The electrical module of an incubator, about 12 kg, hangs between two hollow side walls on four supports, one near each corner. We need 1,600 supports a year.
- Datum: x = 0 at the wall's inner face, positive into the hollow; z = 0 at the module's underside; y = 0 at the support's middle.
- In the wall: one M5 threaded insert, its face at x 30, z −21.5, pointing to the chamber.
- In the module: two M4 threads at x −48, y ±11, screwed from below.
- A door switch under the module works 2 mm above the door, so the height must adjust by ±1.5 mm.
- A shelf of the wall runs from x = 0 outwards. Its underside lies 2 mm above z = 0 there and falls by 1° of draft, to 1.5 mm at x = 30. 
- Warm, damp air, up to 65 °C.

The wall offers a vertical face and the module a horizontal one, so the support is an angle with a single bend. Its upper leg runs from x −60 to 30, and the other goes down 34 mm against the insert.

Each support carries 12 × 9.81 / 4 = 29 N, 78 mm from the insert's face. At the slot, where 34.5 mm of the 40 mm width is left, that gives 29 × 78 / (34.5 × 3² / 6) = 44 MPa, which is low for stainless 304. The 3 mm thickness is there for stiffness: 2 mm sheet would sag 3.4 times as far, and the door switch has only 2 mm of air below it.

The slot is 5.5 mm wide and lets the M5 screw move by 3 mm, which gives the ±1.5 mm in height. Raised by the full 1.5 mm, the upper leg clears the shelf by only 0.08 mm where the bend begins, so a moulding slightly off size may cost a tenth of a millimetre of lift. Two 5 mm holes take the module's M4 screws with some play. Stainless steel needs no coating on its cut edges in the damp air.

CAD program (FreeCAD, mm):

```python
"""Module bracket."""

from math import cos, radians, sin

import FreeCAD as App
import Part
from FreeCAD import Vector

CEILING_Z = 556.5
BRACKET_Z, BRACKET_SET, BRACKET_REACH, BRACKET_W = 535, 30, 60, 40
BRACKET_T, BRACKET_PLAY = 3, 3  # a slot sets the module's height over the door
BRACKET_HOLES = [(-48, y) for y in (-11, 11)]
DOWN = Vector(0, 0, -1)
RIGHT = Vector(1, 0, 0)


def drill(shape, points, d, depth, way):
    """Cuts holes in shape, from each point along way."""
    return shape.cut([Part.makeCylinder(d / 2, depth, p, way) for p in points])


def folded(reach, x, z, t, width):
    """Sheet of thickness t from -reach to x, then down to z, bent at an inside radius of t."""
    y = -width / 2
    bend = Vector(x - 2 * t, y, -2 * t)
    middle = Vector(cos(radians(45)), 0, sin(radians(45)))
    a, b = Vector(-reach, y, 0), Vector(bend.x, y, 0)
    c, d = Vector(x, y, bend.z), Vector(x, y, z)
    e, f = Vector(x - t, y, z), Vector(x - t, y, bend.z)
    g, h = Vector(bend.x, y, -t), Vector(-reach, y, -t)
    outline = [
        Part.LineSegment(a, b),
        Part.Arc(b, bend + middle * (2 * t), c),
        Part.LineSegment(c, d),
        Part.LineSegment(d, e),
        Part.LineSegment(e, f),
        Part.Arc(f, bend + middle * t, g),
        Part.LineSegment(g, h),
        Part.LineSegment(h, a),
    ]
    wire = Part.Wire([s.toShape() for s in outline])
    return Part.Face(wire).extrude(Vector(0, width, 0))


def upright_slot(centre, play, d, depth):
    """A slot along z, cut from centre along x."""
    r, top, bottom = d / 2, centre.z + play / 2, centre.z - play / 2
    a, b = Vector(centre.x, -r, top), Vector(centre.x, r, top)
    c, e = Vector(centre.x, r, bottom), Vector(centre.x, -r, bottom)
    outline = [
        Part.Arc(a, Vector(centre.x, 0, top + r), b),
        Part.LineSegment(b, c),
        Part.Arc(c, Vector(centre.x, 0, bottom - r), e),
        Part.LineSegment(e, a),
    ]
    wire = Part.Wire([s.toShape() for s in outline])
    return Part.Face(wire).extrude(RIGHT * depth)


def make_bracket():
    bracket = folded(BRACKET_REACH, BRACKET_SET, -34, BRACKET_T, BRACKET_W)
    bracket = drill(bracket, [Vector(x, y, 0) for x, y in BRACKET_HOLES], 5, BRACKET_T, DOWN)
    centre = Vector(BRACKET_SET - BRACKET_T, 0, BRACKET_Z - CEILING_Z)
    return bracket.cut(upright_slot(centre, BRACKET_PLAY, 5.5, BRACKET_T))


result = make_bracket()
Part.show(result)
```
